Design the casting that holds a robot's wrist in a fork and carries the two motors that drive it; 1,500 a year, indoors, IP40. Datum is the wrist's bending axis in the centre plane. The wrist is 35 mm wide, with a Ø44 nose out to 50 mm and a Ø40 flange ending at 58.5 mm, and it swings 135° each way. One side turns on a gear housing: Ø40 pilot, Ø50 ring, six M2.5 on Ø45, seat 23.8 mm out. The other has a journal: Ø27 pilot, Ø40 flange, four M2.5 on Ø33.5, seat 23.3 mm out. The motors, 38 mm square and 62 mm long, lie crosswise 112.5 and 73.5 mm behind the axis. The first one's plate seats 27 mm out on the gear side, the second's 22.4 mm out on the journal side; each is 38 × 57 mm and takes four M3 at ±8, ±24.5 mm from the shaft. The tube behind ends at 141 mm, with M4 threads at ±18, ±33 mm and Ø4 dowels at 0, ±34 mm. Cables come through the tube to a tie bracket on two M3 and an earth screw M3; two more M3 hold cable clamps outside. Each side has a cover on seven M2.5, and one edge a 46 × 48 mm access plate on three M2.5. The flange takes 90 N sideways.

The swinging wrist sets the fork. Its Ø44 nose needs the 45.4 mm gap, which leaves 0.7 mm a side. At 135° the flange's rim reaches 27 mm off centre and 55 mm behind the axis, so the throat is cut back at both sides and left fuller in the middle.

Bosses stand in to 18.5 mm round both pivots, 1 mm from the wrist. The cover faces are 54 mm apart, and the longer motors stick out into the covers.

A gap that reached 22.7 mm all the way back would break into the motor seat at 22.4 mm: at each of the seat's two front corners a slot of about 9 × 2 mm would open into the belt's cover, and IP40 would be missed. So the gap's wall on that side comes in to 20.7 mm wherever it lies more than 52 mm from the axis, beyond the nose's reach. That leaves 1.7 mm under the seat, and still 0.7 mm beside the Ø40 flange.

Gravity die casting in A356 suits the volume. Sand cores form the motor room and the gap, and the seats are milled from four sides.

At the tube the side load gives 90 × 0.2 = 18 Nm, or at worst 250 N on each of two M4 screws 36 mm from the other pair. A 5 mm flange takes them. One dowel has a hole and the other a slot.

CAD program (CadQuery, mm):

```python
"""Forearm."""

from math import acos, atan2, cos, hypot, radians, sin, tan
import cadquery as cq

STOCK = 1.5
CAST_FILLET = 2
DRAFT = 1.5
LEAD_IN = 0.4
DOWEL_SLOT = (6, 1.6)  # length and corner radius
SLIP = 0.02
DRILL_POINT = 140
PITCH = {2.5: 0.45, 3: 0.5}
CLEAR = {4: 4.5}
CENTRE = [(0, 0)]


def polar(r, angle):
    return r * cos(radians(angle)), r * sin(radians(angle))


def circle_of(d, count, start=0):
    return [polar(d / 2, start + 360 * k / count) for k in range(count)]


def grid(us, vs):
    return [(u, v) for u in us for v in vs]


def both(v):
    return -v, v


def under(z):
    return cq.Plane((0, 0, z), (1, 0, 0), (0, 0, -1))


def front(x):
    """Looks forward; its coordinates are (z, -y)."""
    return cq.Plane((x, 0, 0), (0, 0, 1), (1, 0, 0))


def side(y, x=0, z=0):
    """Looks sideways from the axis at (x, z); u runs down the link."""
    return cq.Plane((x, y, z), (0, 0, -1), (0, 1 if y > 0 else -1, 0))


J5_CENTRES, J6_CENTRES = 112.5, 73.5
J5_HOUSING_D = 40
J5_REDUCER_FLANGE = 50
J5_JOURNAL_PILOT, J5_JOURNAL_FLANGE, J5_JOURNAL_SEAT = 27, 40, 23.3

TUBE_END = -141
TUBE_HALF, TUBE_CORNER_D = (39.5, 40), 85
FORE_FLANGE, FORE_HALF, FORE_R, FORE_ROOT = -136, 27, 32, 36.5
FORE_GAP, FORE_BOSS_Y, FORE_BOSSES = 22.7, 18.5, (54, 49)
THROAT = [(45, 40), (45, -68), (24.5, -57), (10, -43)]  # (x, z) of the gap that the wrist swings in
THROAT_R = 12
GAP_STEP = (52, 20.7)  # beyond this distance from the wrist axis, the gap's wall under the J6 motor's seat comes in to this level
WEDGE = [(-142, 39, 23, 19), (-121, 47, 22, 8), (-114, 38, 21, 8)]  # z, crest, half width at root and crest
J6_MOTOR_FACE = 22.4
J5_SEAT = -23.8
WRIST_PLATE_SLOTS = grid(both(8), both(24.5))
FORE_COVER_HOLES = [(-28, 0), *grid([0], both(28)), *grid([52], both(29.5)), *grid([130], both(32))]
ACCESS_FACE, ACCESS_AT, ACCESS = 35.5, (-89, 0), (46, 48)
CLIP_AT, WEDGE_SCREW_AT, WEDGE_SCREW_SEAT = (-89, 20.5), (40, -121), 13
FORE_BOLTS, FORE_DOWELS = grid(both(18), both(33)), grid([0], both(34))


def flat(on, at, w, h):
    """Clears the stock above a face."""
    return cq.Workplane(on).center(*at).rect(w, h).extrude(2 * STOCK + 1)


def pocket(on, at, w, h, r, depth):
    walls = cq.selectors.ParallelDirSelector(on.zDir)
    return cq.Workplane(on).center(*at).rect(w, h).extrude(-depth).edges(walls).fillet(r)


def turned(on, at, profile):
    """Revolves (r, z) points about the plane's normal, at each spot."""
    tool = cq.Workplane("XZ").polyline(profile).close().revolve(360, (0, 0, 0), (0, 1, 0)).val()
    return cq.Workplane(on).pushPoints(at).eachpoint(lambda spot: tool.moved(spot), True)


def fitted_bore(on, d, depth):
    """A bore with a lead-in."""
    r = d / 2
    return turned(on, CENTRE, [(0, 0), (r + LEAD_IN, 0), (r, -LEAD_IN), (r, -depth), (0, -depth)])


def drilled(on, at, d, depth, drill=None, further=0):
    """A hole with a drill point; a smaller drill may go further than the hole's full diameter."""
    r, core, deep = d / 2, (drill or d) / 2, depth + further
    beyond = [(core, -depth), (core, -deep)] if core < r else []
    point = core / tan(radians(DRILL_POINT / 2))
    return turned(on, at, [(0, 0), (r, 0), (r, -depth), *beyond, (0, -deep - point)])


def reamed(on, at, d, depth):
    return drilled(on, at, d, depth, d - 0.2, 0.6)


def tapped(on, at, d, depth):
    return drilled(on, at, d, depth, d - PITCH[d], 2 * PITCH[d])


def tube_section(height):
    deep, wide = TUBE_HALF
    base = cq.Workplane("XY", origin=(0, 0, TUBE_END - STOCK))
    return (
        base.polyline([(-deep, 0), (1 - deep, -wide), (deep - 1, -wide), (deep, 0), (deep - 1, wide), (1 - deep, wide)])
        .close()
        .extrude(height)
        .intersect(base.circle(TUBE_CORNER_D / 2).extrude(height))
    )


def forearm_body():
    # Round at the wrist axis, widening down the link
    length = 2 - FORE_FLANGE
    angle = atan2(FORE_ROOT, length) + acos(FORE_R / hypot(FORE_ROOT, length))
    x, z = FORE_R * sin(angle), -FORE_R * cos(angle)
    link = (
        cq.Workplane("XZ")
        .moveTo(-FORE_ROOT, -length)
        .lineTo(FORE_ROOT, -length)
        .lineTo(x, z)
        .threePointArc((0, FORE_R), (-x, z))
        .close()
        .extrude(FORE_HALF + STOCK, taper=DRAFT)
        .mirror("XZ", union=True)
    )
    wedge = cq.Solid.makeLoft(
        [
            cq.Wire.makePolygon(
                [cq.Vector(u, v, z) for u, v in [(33, -root), (crest - 0.4, -tip), (crest, 0), (crest - 0.4, tip), (33, root)]],
                close=True,
            )
            for z, crest, root, tip in WEDGE
        ],
        True,
    )
    access_pad = (
        cq.Workplane("XZ")
        .center(ACCESS_FACE + STOCK - 4, ACCESS_AT[0])
        .rect(8, ACCESS[0] + 1)
        .extrude(ACCESS[1] / 2, taper=DRAFT)
        .mirror("XZ", union=True)
    )
    return (
        link.union(tube_section(FORE_FLANGE - TUBE_END + STOCK))
        .union(cq.Workplane(obj=wedge))
        .union(access_pad)
    )


def forearm_gap():
    reach, wall = GAP_STEP
    corners = cq.selectors.BoxSelector((-11, -1, -44), (11, 1, -42))
    return (
        cq.Workplane("XZ", origin=(0, FORE_GAP, 0))
        .polyline(THROAT + [(-x, z) for x, z in reversed(THROAT)])
        .close()
        .extrude(2 * FORE_GAP)
        .edges("|Y")
        .edges(corners)
        .fillet(THROAT_R)
        .cut(cq.Workplane("XZ", origin=(0, wall, 0)).circle(90).circle(reach).extrude(wall - FORE_GAP - 1))
        .cut(cq.Workplane("XZ", origin=(0, -FORE_BOSS_Y, 0)).circle(FORE_BOSSES[0] / 2).extrude(10))
        .cut(cq.Workplane("XZ", origin=(0, FORE_BOSS_Y, 0)).circle(FORE_BOSSES[1] / 2).extrude(-10))
    )


def forearm_room():
    mouth = FORE_HALF + STOCK
    through = (
        cq.Workplane("XZ", origin=(0, mouth, 0))
        .polyline([(-20, -135), (20, -135), (20, -57), (15.5, -53), (-15.5, -53), (-20, -57)])
        .close()
        .extrude(2 * mouth)
    )
    # The core's ends are rounded to leave fillets in the casting
    core = (
        cq.Workplane("XZ", origin=(0, 15, 0))
        .polyline([(-27, -135), (27, -135), (31.5, -123), (30, -66), (19, -57.5), (-19, -57.5), (-30, -66), (-31.5, -123)])
        .close()
        .extrude(15 + 17.5)
        .faces("<Y or >Y")
        .edges()
        .fillet(CAST_FILLET)
    )
    left = cq.Workplane("XZ").center(-20.5, -113.5).rect(22, 29).extrude(-mouth).edges("|Y").fillet(3)
    right = (
        cq.Workplane("XZ")
        .polyline([(8, -89), (30, -89), (30, -66), (19, -57.5), (8, -57.5)])
        .close()
        .extrude(mouth)
        .edges("|Y")
        .edges(cq.selectors.NearestToPointSelector((30, -mouth / 2, -89)))
        .fillet(3)
    )
    tube_mouth = (
        cq.Workplane("XY", origin=(0, 5, TUBE_END - STOCK))
        .rect(56, 22)
        .extrude(12)
        .edges("|Z")
        .fillet(6)
    )
    return (
        through.union(core)
        .union(left)
        .union(right)
        .union(tube_mouth)
        .union(forearm_gap())
        .union(cq.Workplane("XZ").circle(J5_HOUSING_D / 2 - STOCK).extrude(mouth))
        .union(cq.Workplane("XZ").circle(J5_JOURNAL_PILOT / 2 - STOCK).extrude(-mouth))
    )


joint = under(TUBE_END)
FOREARM_WORK = [
    # Faces
    *[flat(side(y), (50.5, 0), 171, 80) for y in both(FORE_HALF)],
    flat(joint, (0, 0), 86, 86),
    # Journal and J6 motor side
    cq.Workplane(side(FORE_HALF)).circle((J5_JOURNAL_FLANGE + 1) / 2).extrude(J5_JOURNAL_SEAT - FORE_HALF),
    fitted_bore(side(J5_JOURNAL_SEAT), J5_JOURNAL_PILOT, 6.5),
    pocket(side(FORE_HALF), (J6_CENTRES, 0), 40.6, 58.5, 9, FORE_HALF - J6_MOTOR_FACE),
    tapped(side(J5_JOURNAL_SEAT), circle_of(33.5, 4), 2.5, 6.5),
    tapped(side(J6_MOTOR_FACE, 0, -J6_CENTRES), WRIST_PLATE_SLOTS, 3, 8.5),
    # Reducer and J5 motor side
    fitted_bore(side(-FORE_HALF), J5_REDUCER_FLANGE, FORE_HALF + J5_SEAT),
    fitted_bore(side(J5_SEAT), J5_HOUSING_D, 6),
    tapped(side(J5_SEAT), circle_of(45, 6, 30), 2.5, 6),
    tapped(side(-FORE_HALF, 0, -J5_CENTRES), WRIST_PLATE_SLOTS, 3, 10.5),
    # Covers
    *[tapped(side(y), FORE_COVER_HOLES, 2.5, 5.5) for y in both(FORE_HALF)],
    # Cable clamps
    *[cq.Workplane(side(y, *WEDGE_SCREW_AT)).circle(7.5 / 2).extrude(7) for y in both(WEDGE_SCREW_SEAT)],
    *[tapped(side(y, *WEDGE_SCREW_AT), CENTRE, 3, 5) for y in both(WEDGE_SCREW_SEAT)],
    # Tube joint: one dowel hole locates, and the slot clocks
    drilled(joint, FORE_BOLTS, CLEAR[4], 7),
    reamed(joint, FORE_DOWELS[:1], 4, 6.5),
    pocket(joint, FORE_DOWELS[1], 4 + SLIP, *DOWEL_SLOT, 6.5),
    tapped(joint, [(-7.5, 11), (7.5, 11)], 3, 9),  # tie bracket
    tapped(joint, [(10, -21)], 3, 7),  # earth
    # Access plate
    pocket(front(ACCESS_FACE + 2), ACCESS_AT, ACCESS[0] + 3, ACCESS[1] + 12, 4.5, 2),
    pocket(front(ACCESS_FACE), (-84, 1), 28, 28, 4.5, 6.5),
    tapped(front(ACCESS_FACE), [(-73.5, -19), (-108, -19), CLIP_AT], 2.5, 6),
]

part = forearm_body().cut(forearm_room())
for tool in FOREARM_WORK:
    part = part.cut(tool)

result = part
```
